A tracked mower's side plate ends below in a flat foot, 4.76 mm thick, that reaches 65 mm outward and carries the track. The track pulls 85 mm outboard of the plate, so a bump of 1,800 N on an end wheel twists the foot with 153 N m. We need a piece on top of the foot that stops this twist.

Measured from the corner where the plate's outer face meets the foot's top, the track's guide horns pass 56 mm out, and its band passes 25 mm or more above. To the rear the piece meets the front face of an upright gusset; from there the foot runs 631 mm forward. It lives in mud and wet grass, and 600 are needed a year.

A flat foot 65 x 4.76 mm is an open section: 153 N m gives it about 310 MPa of shear. Closing it to a box cures that with little metal. I use an angle, laser-cut from 3.04 mm S235 and bent once. With plate and foot it encloses about 52 x 24 mm, so the shear is 153,000 / (2 x 1,250 x 3.04) = 20 MPa. Mild steel is ample.

The angle is 51 mm wide, which leaves 5 mm to the horns, and 23 mm high, which stays under the band. Both free edges land on flat faces, one on the plate and one on the foot, and can be welded from outside. It is 591 mm long: it butts against the gusset, so the twist passes straight on, and ends 40 mm short of the foot's front. The bend has a 3 mm inside radius. There are no holes.

Without a cap, the box's front end is a hole of 48 x 20 mm: mud and wet grass pack in there and rust it from inside, where paint hardly reaches. So a flat cap, 51 x 23 mm from the same sheet, is welded over that end from outside. Its lower inner corner is rounded to the 7 mm bend between plate and foot; the upper outer one has the same radius, close to the 6 mm outside the angle's bend. With the cap, 37 mm of foot stay free in front. A flap bent from the angle would make left and right sills differ. A separate cap can be turned over, so one angle and one cap serve both sides.

The gusset's corner is cut 8 mm to clear the same bend, which leaves a gap of 2.8 mm there. I ask the gusset's designer to have it filled with weld before the sill goes on, or water gets into the box from behind.

The model, in FreeCAD:

```python
"""Sill. x runs outward, y to the rear, z up. The corner of plate and foot lies at x = 440, z = 144.76; y = 0 is the middle of the angle's length."""

import FreeCAD as App
import Part
from FreeCAD import Vector

STRAP = 3.04
PLATE = 4.76
STRAP_BEND = 3
PLATE_BEND = 7
BODY_X = 440
FOOT_Z = 140
FOOT_Y = (-375, 380)
SILL_Y, SILL_Z, SILL_X = -335, 168, 491
GUSSET_Y = (256 + PLATE / 2, FOOT_Y[1] - PLATE / 2)


def edges_at(shape, x, z):
    """Edges along y that pass through x, z."""
    return [e for e in shape.Edges
            if abs(e.CenterOfMass.x - x) < 1e-4 and abs(e.CenterOfMass.z - z) < 1e-4]


length = GUSSET_Y[0] - PLATE / 2 - SILL_Y

section = [
    (SILL_X, FOOT_Z + PLATE),
    (SILL_X, SILL_Z),
    (BODY_X, SILL_Z),
    (BODY_X, SILL_Z - STRAP),
    (SILL_X - STRAP, SILL_Z - STRAP),
    (SILL_X - STRAP, FOOT_Z + PLATE),
]
points = [Vector(x, -length / 2, z) for x, z in section]
angle = Part.Face(Part.makePolygon(points + points[:1])).extrude(Vector(0, length, 0))
# STRAP_BEND is the inside radius
angle = angle.makeFillet(STRAP_BEND + STRAP, edges_at(angle, SILL_X, SILL_Z))
angle = angle.makeFillet(STRAP_BEND, edges_at(angle, SILL_X - STRAP, SILL_Z - STRAP))

# a flat piece, welded over the front end; turned over, it fits the other side
cap = Part.makeBox(SILL_X - BODY_X, STRAP, SILL_Z - FOOT_Z - PLATE,
                   Vector(BODY_X, -length / 2 - STRAP, FOOT_Z + PLATE))
# lower inner and upper outer corner
cap = cap.makeFillet(PLATE_BEND, edges_at(cap, BODY_X, FOOT_Z + PLATE) + edges_at(cap, SILL_X, SILL_Z))

result = angle.fuse(cap).removeSplitter()
Part.show(result)
```
